- Function: press a valve's bonnet on its metal diaphragm with about 10 kN at 40 Nm, and carry the actuator above.
- Below: the body has an M28 × 1 internal thread, from 0.8 to 6.3 mm above the bonnet's thrust shoulder. That shoulder, 20 mm across, is the datum.
- A 14.5 mm hub on the bonnet rises 4.5 above the shoulder. The bonnet must not turn with this part, or the foil twists.
- Above: the actuator's coupling has an M16 × 1 spigot, 8 long, and a 24 mm disc that seats at 20 Nm. The spigot must not touch the hub.
- Keys for the flange screws pass alongside, so stay within a 37 mm circle.
- All neighbours are stainless. Up to 200 °C, dry, not wetted by process gas.
- 800 a year.

All the tightening force has to reach the bonnet, so nothing else may seat first. The 7.2 mm shank holds the hexagon 0.9 mm above the body's rim, and only the shank's end bears. It meets the 20 mm shoulder outside the 16 mm bore, on 113 mm²: 10,000 / 113 = 88 MPa.

The nut is turned from 316 bar, with the hexagon milled to 30 across flats. Threads and end face are silver plated. This stops stainless galling on stainless, and lets the end slip on the small shoulder so that the bonnet stands still.

About 4.4 mm of the M28 × 1 thread engages. Taking half of that cylinder as metal, the shear is 10,000 / (π × 27 × 4.4 / 2) = 54 MPa. A 2 mm relief ends the thread under the hexagon.

The M16 × 1 thread runs right through. The nut is 13.2 high, so the 8 mm spigot from above and the 4.5 mm hub from below stay 0.7 apart.

The part in FreeCAD (millimetres):

```python
"""Bonnet nut. Its threads and end face are silver plated against galling; 40 Nm clamp the foils with 10 kN.

z = 0 is the underside of the hexagon; the bonnet's thrust shoulder, the datum, is at z = -7.2.
"""

import math

import FreeCAD as App
import Part
from FreeCAD import Vector

BREAK = 0.3
RELIEF_W = 2
RELIEF_DEEP = 0.75
THREAD_START = 0.7
BODY_THREAD = 28
BONNET_NUT_AF, BONNET_NUT_CORNERS, BONNET_NUT_HEX = 30, 33, 6
BONNET_NUT_SHANK = 7.2
SPIGOT_D = 16


def rod(d, z0, z1):
    return Part.makeCylinder(d / 2, z1 - z0, Vector(0, 0, z0))


def hexagon(af, z0, z1):
    r = af / 2 / math.cos(math.radians(30))
    points = [Vector(r * math.cos(math.radians(60 * i)), r * math.sin(math.radians(60 * i)), z0)
              for i in range(6)]
    outline = Part.Face(Part.makePolygon(points + [points[0]]))
    return outline.extrude(Vector(0, 0, z1 - z0))


def rims(piece, *places):
    """The circular edges at each (diameter, z)."""
    return [e for e in piece.Edges if isinstance(e.Curve, Part.Circle)
            and any(abs(2 * e.Curve.Radius - d) + abs(e.Curve.Center.z - z) < 0.001 for d, z in places)]


def threaded_shank(d, length, start=THREAD_START):
    """A male thread down from z = 0, with its relief and start."""
    relief = rod(d - 2 * RELIEF_DEEP, -RELIEF_W, 0)
    thread = rod(d, -length, -RELIEF_W)
    thread = thread.makeChamfer(start, rims(thread, (d, -length)))
    return relief.fuse(thread)


nut = rod(BONNET_NUT_CORNERS, 0, BONNET_NUT_HEX)
nut = nut.makeChamfer(BREAK, rims(nut, (BONNET_NUT_CORNERS, 0), (BONNET_NUT_CORNERS, BONNET_NUT_HEX)))
# Turn the seam to the middle of a flat, where the hexagon cuts it away
nut = nut.rotated(Vector(0, 0, 0), Vector(0, 0, 1), 30)
nut = nut.common(hexagon(BONNET_NUT_AF, 0, BONNET_NUT_HEX))
nut = nut.fuse(threaded_shank(BODY_THREAD, BONNET_NUT_SHANK)).removeSplitter()
nut = nut.cut(rod(SPIGOT_D, -BONNET_NUT_SHANK, BONNET_NUT_HEX)).removeSplitter()
nut = nut.makeChamfer(BREAK, rims(nut, (SPIGOT_D, BONNET_NUT_HEX)))

result = nut
Part.show(result)
```
